We need a float for the flooded ring-shaped space inside a turbine pod. Measure z from the pod's gimbal centre towards its mouth. The space lies between a 106 mm duct and a 119.2 mm shell bore, from z = 31 to a screw-on lip at z = 79.5.

Six sensor bosses, 13 mm wide and 60° apart, cross the whole space from z = 42 to 58. With the lip off, the float must lift out over them by hand for disinfection.

It should lift at least 60 g in fresh water at 160 m depth. It also holds up to twelve steel trim pins, 4 × 30 mm, loaded from the mouth. Four of them sit lowest, 15° and 45° either side of the pod's bottom. In one pod the bottom falls on a boss, in the other midway between two; one part must suit both. No water may stay trapped. 80 a year.

Rigid closed-cell PVC foam of 200 kg/m³, rated for 190 m, covers the depth. The sleeve is turned to 106.4 mm bore and 118.8 mm outside, 0.2 mm clear of each neighbour, and is 48 mm long. About 85 cm³ remains after all cuts, and 85 × 0.8 g gives 68 g of lift before the epoxy coat.

Six 14 mm slots run from the back end to z = 58, so the sleeve slides off over the bosses towards the mouth.

The twelve pin holes are spaced at 30°, starting 15° from a slot. That pattern puts holes at 15° and 45° from the bottom whether it falls on a boss or between two. Each hole is 4.2 mm wide and 30.5 deep, with a 2.5 mm drain through its floor. Only 1 mm of foam is left on either side of a hole, so they are drilled in a jig before sealing.

CAD program (CadQuery, mm):

```python
"""Buoyancy sleeve. It lifts out behind the lip, for trimming and for disinfection."""

import cadquery as cq

LEAD_IN = 0.5
DUCT_OUT_R = 53
ROOM_R = 59.6
CARRIER_END = 58
VANES = 6
FOAM_START, FOAM_END, FOAM_SLOT_W, FOAM_SLIP = 31, 79, 14, 0.2
TRIM_LENGTH = 30
TRIM_HOLE = 4.2
TRIM_DRAIN = 2.5
TRIM_HOLES = 12
TRIM_R, TRIM_FLOOR = (DUCT_OUT_R + ROOM_R) / 2, FOAM_END - TRIM_LENGTH - LEAD_IN

bore, r = DUCT_OUT_R + FOAM_SLIP, ROOM_R - FOAM_SLIP
foam_plane = cq.Workplane("XY", origin=(0, 0, FOAM_START))
trim_plane = cq.Workplane("XY", origin=(0, 0, TRIM_FLOOR))

part = foam_plane.circle(r).circle(bore).extrude(FOAM_END - FOAM_START)
part = part.faces(">Z").edges(cq.selectors.RadiusNthSelector(0)).chamfer(LEAD_IN)
part = part.faces("<Z").edges(cq.selectors.RadiusNthSelector(-1)).chamfer(LEAD_IN)

part = (
    part.copyWorkplane(foam_plane)
    .polarArray(DUCT_OUT_R, 0, 360, VANES)
    .rect(20, FOAM_SLOT_W)
    .cutBlind(CARRIER_END - FOAM_START)
)

part = (
    part.copyWorkplane(trim_plane)
    .polarArray(TRIM_R, 180 / TRIM_HOLES, 360, TRIM_HOLES)
    .circle(TRIM_HOLE / 2)
    .cutBlind(FOAM_END - TRIM_FLOOR)
)
part = (
    part.copyWorkplane(trim_plane)
    .polarArray(TRIM_R, 180 / TRIM_HOLES, 360, TRIM_HOLES)
    .cskHole(TRIM_DRAIN, TRIM_HOLE, 118, TRIM_FLOOR - FOAM_START)
)

result = part
```
